This is the lowest piece of a small pedestal that supports the middle of a work nest on a granite table.

1. Datum: pedestal axis and table surface. The table has four M5 threads, 14 mm deep, at (±30, ±30) mm.
2. A 50 mm square block with 4 mm corner radii sits on top, held from above by four M4 screws at (±19.5, ±19.5).
3. Block and pin above add 28 mm; the pedestal's top must be 38 mm above the table.
4. The pedestal must come off the table without being taken apart.
5. Load: up to 710 N straight down, if the robot runs onto it.
6. Indoors, handled often. 60 a year.

The heights leave 10 mm for this foot. It is milled from 6061 plate in two set-ups. The load is no issue: 710 N over 74 × 74 mm is 0.13 MPa.

A 74 mm square puts 7 mm of metal outside each M5 hole centre. The heads sink in counterbores 10 mm wide and 5.5 mm deep, half a millimetre below the surface. They stay open beside the 50 mm block: its rounded corner is 3.7 mm from the edge of each counterbore. A key therefore reaches all four screws with the pedestal assembled.

The M4 holes are tapped right through the 10 mm, which gives ample thread in aluminium and needs no nuts below. The corners have a 4 mm radius, to match the block.

CAD program (CadQuery, mm):

```python
"""Centre foot."""

import cadquery as cq

CLEAR = {3: 3.4, 4: 4.5, 5: 5.5, 6: 6.6, 8: 9.0}
COUNTERBORE = {3: 6.5, 4: 8.0, 5: 10.0, 6: 11.0, 8: 15.0}


def pairs(*points):
    """Each point and its mirror image across y = 0."""
    return [(x, side * y) for x, y in points for side in (1, -1)]


def corners(x, y):
    return pairs((x, y), (-x, y))


FIXTURE_T = 10
CENTRE_FOOT = 74
CENTRE_R = 4
CENTRE_FOOT_SCREWS = corners(30, 30)
CENTRE_BLOCK_THREADS = corners(19.5, 19.5)

result = (
    cq.Workplane("XY")
    .rect(CENTRE_FOOT, CENTRE_FOOT)
    .extrude(FIXTURE_T)
    .edges("|Z")
    .fillet(CENTRE_R)
    .faces(">Z")
    .workplane(origin=(0, 0, FIXTURE_T))
    .pushPoints(CENTRE_FOOT_SCREWS)
    .cboreHole(CLEAR[5], COUNTERBORE[5], 5.5)
    .faces(">Z")
    .workplane(origin=(0, 0, FIXTURE_T))
    .pushPoints(CENTRE_BLOCK_THREADS)
    .hole(4)
)
```
